- Push button on the seam of a 60 mm toy ball; a child presses it with a thumb to start or stop a program.
- Datum: ball centre, z outward along the push.
- Opening in the ball: 10.3 mm diameter. Behind it a pocket of 12.4 mm diameter runs from z = 25.7 to 27.6. The ball is in two halves, so the button is laid in before it closes.
- Four ribs end at z = 25.7. They lie 3 mm to either side of the axis and start 3.1 mm above and below the seam, where they are about 1 mm wide.
- Switch: plunger tip at z = 25.25, face 2 × 1.2 mm, 3.5 N. It makes after 0.25 mm and is solid after 0.7 mm.
- Hard presses and falls from 0.75 m must not reach the switch's solid end.
- 40,000 a year.

The switch sets the travel: more than 0.25 mm, less than 0.7. I choose 0.5 mm.

A flange of 12 mm diameter does the stopping. Its underside lies at z = 26.2, so it lands on the four ribs after 0.5 mm, and a fall goes into the ball. Its upper face at z = 27.3 has 0.3 mm before it meets the pocket's shoulder, which keeps the button in.

A thin stem in the middle ends at z = 25.25 and just touches the plunger at rest. The top stands at z = 30.7, 0.7 mm proud of the ball, and is still 0.2 mm proud when pressed, so a thumb can find it.

The 10 mm head leaves about 0.1 mm a side in its opening. It is hollow round the stem, with walls of about 1.2 to 1.5 mm, to avoid sink marks on the visible face. A round stem of 1.7 mm would still risk one in the middle: the top is 1.5 mm thick, and the usual limit for what stands under it is about 60 % of that, 0.9 mm. So the stem is a blade of 0.9 × 1.7 mm at its root; the switch's 3.5 N loads that to under 3 MPa, and it meets the middle of the plunger whichever way the button turns. ABS is moulded, parted under the flange, and nothing is undercut.

CAD program (build123d, mm):

```python
"""Start button. Its z is the distance from the ball's centre."""

from build123d import *

BUTTON_D, BUTTON_TOP = 10, 30.7
BUTTON_SEAT = 27.3
BUTTON_FLANGE = 1.1
BUTTON_STEM = 25.25
STEM_T, STEM_W = 0.9, 1.7  # at its root; 60 % of the top's thickness, against a sink mark


def section(*points):
    """A closed section in the XZ plane. A point with a third value is reached by an arc of that radius, clockwise if positive."""
    with BuildSketch(Plane.XZ) as sketch:
        with BuildLine():
            for a, b in zip(points, points[1:] + points[:1]):
                RadiusArc(a[:2], b[:2], b[2]) if len(b) == 3 else Line(a[:2], b[:2])
        make_face()
    return sketch.sketch


r = BUTTON_D / 2
with BuildPart() as button:
    revolve(section((0, BUTTON_TOP), (r - 0.3, BUTTON_TOP - 0.25, 45), (r, BUTTON_TOP - 0.55, 0.31), (r + 0.04, BUTTON_SEAT), (r + 1, BUTTON_SEAT), (r + 1, BUTTON_SEAT - BUTTON_FLANGE),
                    (r - 1.2, BUTTON_SEAT - BUTTON_FLANGE), (r - 1.25, BUTTON_TOP - 1.6), (1.2, BUTTON_TOP - 1.5), (0, BUTTON_TOP - 1.5)), Axis.Z)
    with BuildSketch(Plane.XY.offset(BUTTON_TOP - 1.5)):  # the stem, a drafted blade
        Rectangle(STEM_T, STEM_W)
    extrude(amount=BUTTON_STEM - BUTTON_TOP + 1.5, taper=0.75)

result = button.part
```
